A towed boat rises and falls on two upright masts that run between rollers on the carriage. Design the mast; four are made a year.

Heights are from its foot, which is glued into a yoke 50 mm deep with a 45.4 mm bore. At rest the fore-and-aft rollers touch it at 395 and 792 mm. They are set for a round track 45 mm across. From there the mast moves 75 mm down and 140 mm up.

A 6 mm pin crosses it fore and aft at 25 mm, in the yoke, and another at 581 mm, in a tie. A 6 mm park screw enters from the port side at 260 mm. Side rollers never come lower than 297 mm.

Each mast takes 50 N of tow, acting 92 mm below its foot. It should be light, since the boat floats it, and its surface must stand up to plastic tyres and spray.

Stock 45 × 2 mm aluminium tube gives the track and keeps the floating weight low. Bending is worst with the boat right down, when the tow acts 395 + 75 + 92 = 562 mm below the lower rollers. That makes 28 N m, or about 10 MPa in the tube, so a thicker wall would only add weight.

At that end of the stroke the upper rollers touch at 867 mm. I saw the tube to 925 mm, which leaves 58 mm above them.

The pin holes are 6.4 mm, free on the pins, so yoke and tie do the locating. The one at 581 mm lies between the stretches that the two roller levels cover, 255 to 470 mm and 652 to 867 mm. The park hole is 7 mm and goes through one wall only. Hard anodising, 25 µm thick, gives the tyres a surface that lasts.

The model, in FreeCAD:

```python
"""Mast."""

import FreeCAD as App
import Part
from FreeCAD import Vector

HEAVE = 75
PARK_LIFT = 135
DEPTH = 130
BAR = 15
RAIL_TOP = DEPTH + BAR
BEAM_TOP = RAIL_TOP + BAR
AXIS_HEIGHT = 26
PITCH_Z = BEAM_TOP + AXIS_HEIGHT
PIN_FREE = 6.4
CLEVIS_TOP = 52
PLATE_THICK = 6
SENSOR_HEIGHT = 28
TOP_PLATE_Z = PITCH_Z + CLEVIS_TOP
SENSOR_Z = TOP_PLATE_Z + PLATE_THICK
YAW_PLATE_Z = SENSOR_Z + SENSOR_HEIGHT
YOKE_Z = YAW_PLATE_Z + PLATE_THICK
YOKE_HEIGHT = 50
MAST_D = 45
MAST_LENGTH, MAST_WALL = 925, 2
GUIDE_LEVELS = (690, 1045)
GUIDE_THICK = 8
LOWER_BUFFER = (40, 80)
MAST_TIE_THICK = 12
MAST_TIE_Z = GUIDE_LEVELS[0] + GUIDE_THICK + LOWER_BUFFER[1] + HEAVE
AXLE_OFF = 17
PARK_HOLE = 7
MAST_HOLES = (YOKE_HEIGHT / 2, MAST_TIE_Z + MAST_TIE_THICK / 2 - YOKE_Z)
PARK_AT = GUIDE_LEVELS[0] - AXLE_OFF - PARK_LIFT - YOKE_Z  # below the track of the side rollers

mast = Part.makeCylinder(MAST_D / 2, MAST_LENGTH)
mast = mast.cut(Part.makeCylinder(MAST_D / 2 - MAST_WALL, MAST_LENGTH))
for z in MAST_HOLES:
    mast = mast.cut(Part.makeCylinder(PIN_FREE / 2, 2 * MAST_D, Vector(-MAST_D, 0, z), Vector(1, 0, 0)))
mast = mast.cut(Part.makeCylinder(PARK_HOLE / 2, MAST_D, Vector(0, 0, PARK_AT), Vector(0, 1, 0)))

result = mast
Part.show(result)
```
